Inside a robot's wrist a short shaft takes its drive from a mitre gear and hands it on to a spur gear. Two are fitted per robot, the second driven the other way, from its spur gear to its mitre gear, so 2,400 are needed a year. Distances run along the shaft, in mm, from the point where its axis crosses that of the mating mitre gear.

- Mitre gear: bore 18, from 18 to 34, with a 1 mm pack of shims on each side to set its mesh. It must not slide.
- Two taper roller bearings, 20 × 42 × 15: at 37 to 52 and at 61 to 76, wide ends outward. Their play must be adjustable from the spur gear's end.
- Spur gear: bore 18, from 76 to 100. Its hub rests on the outer bearing's inner ring.
- Both gears have keyways for 6 × 6 keys.
- A cover closes the space beyond the spur gear at 120.
- Torque up to 35 N m, reversing, at about 2,300 rpm in grease.

One nut can do two jobs here. An M15 × 1 thread beyond the spur gear lets a lock nut press the hub against the outer bearing's ring, which sets both bearings against a 26 mm collar at 35 to 37. For that, the 20 mm seat must end at 75, 1 mm short of the hub, so that the nut's force goes into the bearing and not into a step of the shaft.

The mitre gear sits on 18 mm between the collar and a circlip, with its shims on either side. Each gear has a milled seat for a 14 mm key, 3.5 deep.

Torsion is worst at those seats. Counting only the 14.5 mm that remains, 35 N m gives about 59 MPa. I turn the shaft from heat-treated 42CrMo4, which takes this and the keys' pressure without further hardening. It is 96 mm long and ends at 110, clear of the cover.

The model, in FreeCAD:

```python
"""Cross shaft."""

import FreeCAD as App
import Part
from FreeCAD import Vector


def turned(profile):
    """Revolves corners (radius, height) about the Z axis."""
    points = [Vector(r, 0, z) for r, z in profile]
    section = Part.Face(Part.makePolygon(points + points[:1]))
    return section.revolve(Vector(0, 0, 0), Vector(0, 0, 1), 360)


def key_seat(key, shaft, z):
    width, height, length, sunk = key
    x, r, straight = shaft / 2 - sunk, width / 2, (length - width) / 2
    a, b = Vector(x, -r, z - straight), Vector(x, -r, z + straight)
    c, d = Vector(x, r, z + straight), Vector(x, r, z - straight)
    seat = Part.Wire([
        Part.LineSegment(a, b).toShape(),
        Part.Arc(b, Vector(x, 0, z + length / 2), c).toShape(),
        Part.LineSegment(c, d).toShape(),
        Part.Arc(d, Vector(x, 0, z - length / 2), a).toShape(),
    ])
    return Part.Face(seat).extrude(Vector(height, 0, 0))


def clip_groove(clip, r, z):
    """The corners of a circlip's groove in a seat of radius r, in the order of a profile: from the face z that it holds, down."""
    seat, groove, thick = clip
    low = z - (thick + 0.1)
    return [(r, low), (groove / 2, low), (groove / 2, z), (r, z)]


def threaded_end(d, pitch, length):
    """A thread with its relief, from the shoulder at 0 to the tip."""
    root = d / 2 - 0.8 * pitch
    return [(root, 0), (root, 2 * pitch), (d / 2, 2 * pitch), (d / 2, length - pitch), (d / 2 - pitch, length), (0, length)]


def gear_shaft(profile, seats):
    shaft = turned(profile)
    for seat in seats:
        shaft = shaft.cut(key_seat(*seat))
    return shaft


T_MITRE = (17, 34)  # z0, z1
SHIM = 1
T_MITRE_BORE = 18
T_MITRE_CLIP = (T_MITRE_BORE, 17, 1.2)  # seat, groove, thick: DIN 471
T_KEY = (6, 6, 14, 3.5)  # width, height, length, sunk: DIN 6885 A
JOURNAL = 20 / 2 + 0.006
HOUSING_FRONT = 37
HOUSING_BACK = 76
HOUSING_RIM = 80
CROSS_GEAR = (84, 100)  # z0, z1


def mitre_front(mitre):
    """The face of the front shims, which the circlip holds."""
    return mitre[0] + 1 - SHIM


def mitre_back(mitre):
    """The shaft's shoulder, behind the rear shims."""
    return mitre[1] + SHIM


def mitre_seat(mitre, clip):
    """A shaft's end with the circlip's groove, and the gear's seat up to its shoulder. The light press only centres the gear: the key turns it, and shoulder and circlip hold it."""
    seat, groove, thick = clip
    r, end = seat / 2 + 0.01, mitre_front(mitre) - 2.5 * thick
    return [(r - 0.5, end), (r, end + 0.5), *clip_groove(clip, r, mitre_front(mitre)), (r, mitre_back(mitre))]


T_MITRE_SEAT = mitre_seat(T_MITRE, T_MITRE_CLIP)
T_KEY_SEAT = (T_KEY, T_MITRE_BORE, (T_MITRE[0] + T_MITRE[1]) / 2 + 0.5)
SPUR_KEY_SEAT = (T_KEY, T_MITRE_BORE, (HOUSING_RIM + CROSS_GEAR[1]) / 2)
MITRE_END = T_MITRE_SEAT[0][1]
MITRE_SEAT = [*T_MITRE_SEAT, (13, mitre_back(T_MITRE)), (13, HOUSING_FRONT), (JOURNAL, HOUSING_FRONT)]
CROSS_NUT = 15
NUT_THREAD = 12
CROSS_SHAFT = [
    (0, MITRE_END),
    *MITRE_SEAT,
    (JOURNAL, HOUSING_BACK - 1.5),
    (JOURNAL - 0.5, HOUSING_BACK - 1),
    (T_MITRE_BORE / 2, HOUSING_BACK - 1),
    (T_MITRE_BORE / 2, CROSS_GEAR[1] - 2),
    *[(r, z + CROSS_GEAR[1] - 2) for r, z in threaded_end(CROSS_NUT, 1, NUT_THREAD)],
]

result = gear_shaft(CROSS_SHAFT, (T_KEY_SEAT, SPUR_KEY_SEAT))
Part.show(result)
```
